The upright of a measuring bridge stands in a moulded cover that is open on its right side, where leads and hoses run. This part closes that side.

- Datum: the table's surface, z = 0; y back from the foot's middle. All fixings lie in one upright plane.
- Fixings: M4 threads in the foot at y -130 and 190, z 24; M4 posts at y -28 and 90, z 509.
- The cover's rim runs 0.8 mm inside this line: an arc through (-262, -8), (-185, 72) and (-63, 97); straight up at y -63; at the back an arc through (243, -8), (217, 388) and (110, 765).
- Above, the beam's end cap has a sloping underside, from (-125, 752) to (133, 702). Two of its screws have their heads there, at y -61 and 81; they reach 2.8 mm below that line.
- It travels with the bridge; keep 4 mm off the table. At the ends of the travel it also runs over the covers on the table's ends, whose tops reach z 3.2.
- Removed for service. 200 a year.

All four fixings lie in one plane, so the part can be flat. It is laser cut from 2 mm 5052 and powder coated, with no bends and no tool. The laser follows the curved rim at no extra cost, and the edge comes out flush with the cover.

The foot carries the two lower screws, far apart at the widest place. The two posts hold the panel well up its height, so that it doesn't drum or gape where it is narrow. Four M4 screws are all that service has to undo.

The bottom edge is cut level at z 5, clear of the table as the bridge travels, and 1.8 mm above the covers on the table's ends. The top is cut along the end cap's slope, 3 mm below it, so the panel can be taken off and put back with the cap in place. The cap's screw heads leave only 0.2 mm of that gap, so the panel is let down a millimetre as it passes them.

The model, in CadQuery:

```python
"""Leg panel. y and z are the brief's; x runs to the right from the table's right edge, and the fixings' plane is at x 55."""

import math
import cadquery as cq

CLEARANCE = {3: 3.4, 4: 4.5, 5: 5.5, 6: 6.6, 8: 9}

FOOT_Y, BEAM_Y, BEAM_RISE = 595, 482, 750
DRAFT = 3
LEAN = math.tan(math.radians(DRAFT))
SLOT = 8  # on each side of a cover strip along the table's edge, for the foot to run in: too narrow for a finger
BAND_X = (SLOT, 48)
TROUGH_LIP = BAND_X[1] + SLOT
FOOT_X = (-80, TROUGH_LIP - 1)
PANEL_POSTS = [(y, 509) for y in (-28, 90)]
PANEL_SILL = [(y, 24) for y in (-130, 190)]
SKIRT, LEG_COVER_FRONT, PANEL_T, PAST = 5, -63, 2, 15  # a cover's body runs on past its rim
TOE = ((-262, -8), (-185, 72), (LEG_COVER_FRONT, 97))
LEG_COVER_BACK = ((110, BEAM_RISE + PAST), (217, 388), (243, -8))
CAP_OUTLINE = ((-12, 2), (152, 166), (350, 166), (350, -73), (263, -73), (246, -48))


def at_x(x):
    return cq.Workplane("YZ", origin=(x, 0, 0))


def leg_cover_outline(x, wall=0):
    outline = (
        at_x(x)
        .moveTo(*TOE[0])
        .threePointArc(*TOE[1:])
        .lineTo(LEG_COVER_FRONT, LEG_COVER_BACK[0][1])
        .lineTo(*LEG_COVER_BACK[0])
        .threePointArc(*LEG_COVER_BACK[1:])
        .close()
    )
    corner = outline.vertices(cq.selectors.NearestToPointSelector((x, *TOE[2]))).vals()
    wire = outline.val().fillet2D(4, corner)
    return wire.offset2D(-wall)[0] if wall else wire


panel = (
    at_x(FOOT_X[1])
    .newObject([leg_cover_outline(FOOT_X[1], PAST * LEAN)])
    .toPending()
    .extrude(PANEL_T)
)

rim = cq.Workplane("XY", origin=(0, 0, SKIRT)).box(
    200, 600, BEAM_RISE - 1 - SKIRT, centered=(True, True, False)
)
cap = (
    at_x(FOOT_X[1])
    .polyline([(y + BEAM_Y - FOOT_Y, z + BEAM_RISE - 3) for y, z in CAP_OUTLINE])
    .close()
    .extrude(PANEL_T)
)
holes = (
    at_x(FOOT_X[1] - 1)
    .pushPoints(PANEL_SILL + PANEL_POSTS)
    .circle(CLEARANCE[4] / 2)
    .extrude(PANEL_T + 2)
)

result = panel.intersect(rim).cut(cap).cut(holes)
```
